- Base of a small indoor robot car of 744 g; 4,000 a year.
- Datum: floor under the car's middle; x left, y to the tail, z up, in mm.
- Four gear motors bear at x = ±43.5, shafts at y = ±57.5, z = 30, with 7.2 collars. From each shaft toward y = 0: a 4 mm peg at 11, two M3 screws at 20.5 (17.5 apart, upright), a 2.4 × 4.4 hook at 28.5.
- Mounting plane z = 44.5. M3 supports above: (±24.5, −13), (±24.5, 47), (±23.5, −37), (±20.5, −71). Below: (±12, ±39), (±26, 83), (±9, −82).
- Plugs about 15 across pass at (0, 56) and (0, −50), through grommets for 20 mm holes; motor leads rise near (±26.5, 7).
- A sensor board passes under the front, its top at z = 18; keep 24 wide free up to z = 25.
- Wheels' inner faces: x = ±51.6.

The part has to hold four motors upright and offer 16 fixing points on one plane. A single folded tray does both: 1.5 mm 5052 aluminium, which takes a 1.5 mm inside bend, laser-cut, folded and powder coated.

The motors bear on the inside of the skirts, so the tray is 87 + 2 × 1.5 = 90 mm wide and leaves 6.6 mm to each wheel. The skirts reach down to z = 15, past the lower motor screws at 21.25, and stiffen the deck.

Slanted panels close the corners. The seams stay open, so nothing is welded, and round reliefs free the bends where they meet. The nose has a notch 26 mm wide up to z = 27 for the sensor board.

The upper motor holes end 1 mm from the bend and would distort in folding. They are drilled afterwards, as are the holes for pressed-in studs and standoffs.

The part in FreeCAD (millimetres):

```python
"""Chassis."""

import math
import FreeCAD as App
import Part
from FreeCAD import Vector

SIDES = (1, -1)
SHEET = 1.5
BEND_R = 1.5
SETBACK = SHEET + BEND_R
RELIEF = 1.5  # across the round relief where two bends meet
SEAM = 0.8  # open seam between two panels
CLEAR_M3 = 3.4
CLINCH_HOLE, STUD_HOLE = 4.2, 3
DECK = 44.5
HALF_WIDTH = 45
NOSE, TAIL, END_HALF, FACET_ANGLE = -89.5, 91, 22.5, 20
FACET_RUN = (HALF_WIDTH - END_HALF) * math.tan(math.radians(FACET_ANGLE))
SKIRT_EDGE, END_EDGE, FOOT_LENGTH = 15, 20, 10.5
NOTCH_WIDTH, NOTCH_TOP = 26, 27
NICK_Y, NICK = 34.5, (3, 1.5)
HOOK_WINDOW = (5, 6.5)
SHAFT_HOLE, PEG_HOLE = 8, 4.5
LEAD_SLOT_AT, LEAD_SLOT = (26.5, 7), (7, 16)
BATTERY_HOLE_Y, TRACKER_HOLE_Y = 56, -50
GROMMET_HOLE = 20
GROMMETS = [(0, BATTERY_HOLE_Y), (0, TRACKER_HOLE_Y)]
AXLE_Y = 57.5
WHEEL_R = 30
MOTOR_SCREW_X = -20.5
MOTOR_SCREW_PITCH = 17.5
PEG_X = -11
HOOK_X = -28.5
BOX_TAB_Y = -71
BOX_TAB_X = 20.5
BOX_POST = (23.5, -37)
PLATFORM_POSTS = [(s * 24.5, y) for y in (-13, 47) for s in SIDES]
TRACKER_POSTS = [(s * 9, -82) for s in SIDES]
BAY_POST = (12, 39)
TAIL_POST = (26, 83)
COVER_POSTS = [(s * x, y) for x, y in ((BAY_POST[0], -BAY_POST[1]), TAIL_POST, BAY_POST) for s in SIDES]
SCREWED_POSTS, STUD_POSTS = COVER_POSTS[:4], COVER_POSTS[4:]  # those under the platform stand on flush studs


# Every sheet is drawn flat, with its outer face on z = 0, and then placed.

def sheet(points):
    """A flat sheet with this outline."""
    corners = [Vector(x, y, 0) for x, y in points]
    return Part.Face(Part.makePolygon(corners + corners[:1])).extrude(Vector(0, 0, -SHEET))


def block(at, width, height):
    """A rectangle through the sheet, centred on at."""
    return Part.makeBox(width, height, SHEET, Vector(at[0] - width / 2, at[1] - height / 2, -SHEET))


def rounded_block(at, width, height, radius):
    box = block(at, width, height)
    return box.makeFillet(radius, [e for e in box.Edges if e.BoundBox.ZLength > SHEET / 2])


def hole(at, d):
    return Part.makeCylinder(d / 2, SHEET, Vector(at[0], at[1], -SHEET))


def bend(start, stop):
    """The quarter ring of a bend."""
    section = Part.makePlane(stop - start, SHEET, Vector(start, -SHEET, -SETBACK))
    return section.revolve(Vector(0, -SETBACK, -SETBACK), Vector(1, 0, 0), 90)


def wall_placement(a, b, z):
    """The wall that hangs from the edge a to b of an outline that runs anticlockwise."""
    angle = math.degrees(math.atan2(b[1] - a[1], b[0] - a[0]))
    upright = App.Rotation(Vector(0, 0, 1), angle) * App.Rotation(Vector(1, 0, 0), 90)
    return App.Placement(Vector((a[0] + b[0]) / 2, (a[1] + b[1]) / 2, z), upright)


def inset(turn, depth=SETBACK):
    """How much shorter an edge gets, depth inside a corner that turns by this angle."""
    return depth * math.tan(math.radians(turn / 2))


def octagon(end_half, half_width, nose, tail, nose_shoulder, tail_shoulder):
    return [(-end_half, nose), (end_half, nose), (half_width, nose_shoulder), (half_width, tail_shoulder),
            (end_half, tail), (-end_half, tail), (-half_width, tail_shoulder), (-half_width, nose_shoulder)]


DECK_OUTLINE = octagon(END_HALF, HALF_WIDTH, NOSE, TAIL, NOSE + FACET_RUN, TAIL - FACET_RUN)
SKIRT_MID = (NOSE + TAIL) / 2
SKIRT_HALF = (TAIL - NOSE) / 2 - FACET_RUN
FACET_HALF = math.hypot(HALF_WIDTH - END_HALF, FACET_RUN) / 2
BOX_POSTS = [(s * BOX_POST[0], BOX_POST[1]) for s in SIDES]
BOX_TABS = [(s * BOX_TAB_X, BOX_TAB_Y) for s in SIDES]
MOTOR_SCREWS = [(end * (AXLE_Y + MOTOR_SCREW_X), WHEEL_R + s * MOTOR_SCREW_PITCH / 2) for end in SIDES for s in SIDES]
DECK_DRILLED = ([(at, STUD_HOLE) for at in TRACKER_POSTS + STUD_POSTS + BOX_POSTS] + [(at, CLINCH_HOLE) for at in PLATFORM_POSTS]
                + [(at, CLEAR_M3) for at in SCREWED_POSTS])


def deck_panel():
    shoulder = FACET_RUN + inset(90 - FACET_ANGLE)
    corners = octagon(END_HALF - inset(FACET_ANGLE), HALF_WIDTH - SETBACK, NOSE + SETBACK, TAIL - SETBACK,
                      NOSE + shoulder, TAIL - shoulder)
    cuts = [hole(at, RELIEF) for at in corners]
    cuts += [rounded_block((s * LEAD_SLOT_AT[0], LEAD_SLOT_AT[1]), *LEAD_SLOT, 1.5) for s in SIDES]
    cuts += [hole(at, GROMMET_HOLE) for at in GROMMETS]
    cuts += [hole(at, CLEAR_M3) for at in BOX_TABS]
    cuts += [hole(at, d) for at, d in DECK_DRILLED]
    return sheet(corners).cut(cuts)


def end_panel(notched):
    """The flat middle panel of the nose or the tail."""
    width = 2 * (END_HALF - inset(FACET_ANGLE, SHEET)) - SEAM
    height = DECK - END_EDGE - SETBACK
    panel = block((0, -SETBACK - height / 2), width, height)
    if notched:
        panel = panel.cut(rounded_block((0, NOTCH_TOP / 2 - DECK), NOTCH_WIDTH, NOTCH_TOP, 0.5))
    return panel


def facet_panel(way):
    """A slanted panel; its foot, which covers the skirt's end, lies toward way."""
    inner, outer = -FACET_HALF + inset(FACET_ANGLE, SHEET) + SEAM / 2, FACET_HALF - 0.3
    corners = [(inner, -SETBACK), (inner, END_EDGE - DECK), (outer - FOOT_LENGTH, END_EDGE - DECK),
               (outer - FOOT_LENGTH, SKIRT_EDGE - DECK), (outer, SKIRT_EDGE - DECK), (outer, -SETBACK)]
    panel = sheet([(way * u, w) for u, w in corners][::way])
    foot_corners = [e for e in panel.Edges
                    if e.BoundBox.ZLength > SHEET / 2 and abs(e.CenterOfMass.y - (SKIRT_EDGE - DECK)) < 0.01]
    return panel.makeFillet(0.8, foot_corners)


def skirt_panel(side):
    at = lambda y, z: (side * (y - SKIRT_MID), z - DECK)
    height = DECK - SKIRT_EDGE - SETBACK
    skirt = block((0, -SETBACK - height / 2), 2 * (SKIRT_HALF - SHEET - 0.3), height)
    cuts = []
    for end in SIDES:
        cuts.append(hole(at(end * AXLE_Y, WHEEL_R), SHAFT_HOLE))
        cuts.append(hole(at(end * (AXLE_Y + PEG_X), WHEEL_R), PEG_HOLE))
        cuts.append(rounded_block(at(end * (AXLE_Y + HOOK_X), WHEEL_R), *HOOK_WINDOW, 0.5))
    cuts.append(block(at(NICK_Y, SKIRT_EDGE), NICK[0], 2 * NICK[1]))
    return skirt.cut(cuts)


def chassis_walls():
    blunt, sharp = inset(FACET_ANGLE) + RELIEF / 2, inset(90 - FACET_ANGLE) + RELIEF / 2
    end = lambda notched: (end_panel(notched), blunt - END_HALF, END_HALF - blunt)
    facet = lambda way: (facet_panel(way), *sorted((way * (blunt - FACET_HALF), way * (FACET_HALF - sharp))))
    skirt = lambda side: (skirt_panel(side), sharp - SKIRT_HALF, SKIRT_HALF - sharp)
    panels = [end(True), facet(1), skirt(1), facet(-1), end(False), facet(1), skirt(-1), facet(-1)]
    return [(wall_placement(a, b, DECK), *panel) for a, b, panel in zip(DECK_OUTLINE, DECK_OUTLINE[1:] + DECK_OUTLINE[:1], panels)]


deck, walls = deck_panel().translated(Vector(0, 0, DECK)), chassis_walls()
parts = []
for placement, panel, start, stop in walls:
    parts.append(bend(start, stop).transformed(placement.toMatrix()))
    parts.append(panel.transformed(placement.toMatrix()))
chassis = deck.multiFuse(parts).removeSplitter()
chassis = chassis.cut([Part.makeCylinder(CLEAR_M3 / 2, 2 * HALF_WIDTH, Vector(-HALF_WIDTH, y, z), Vector(1, 0, 0))
                       for y, z in MOTOR_SCREWS])

result = chassis
Part.show(result)
```
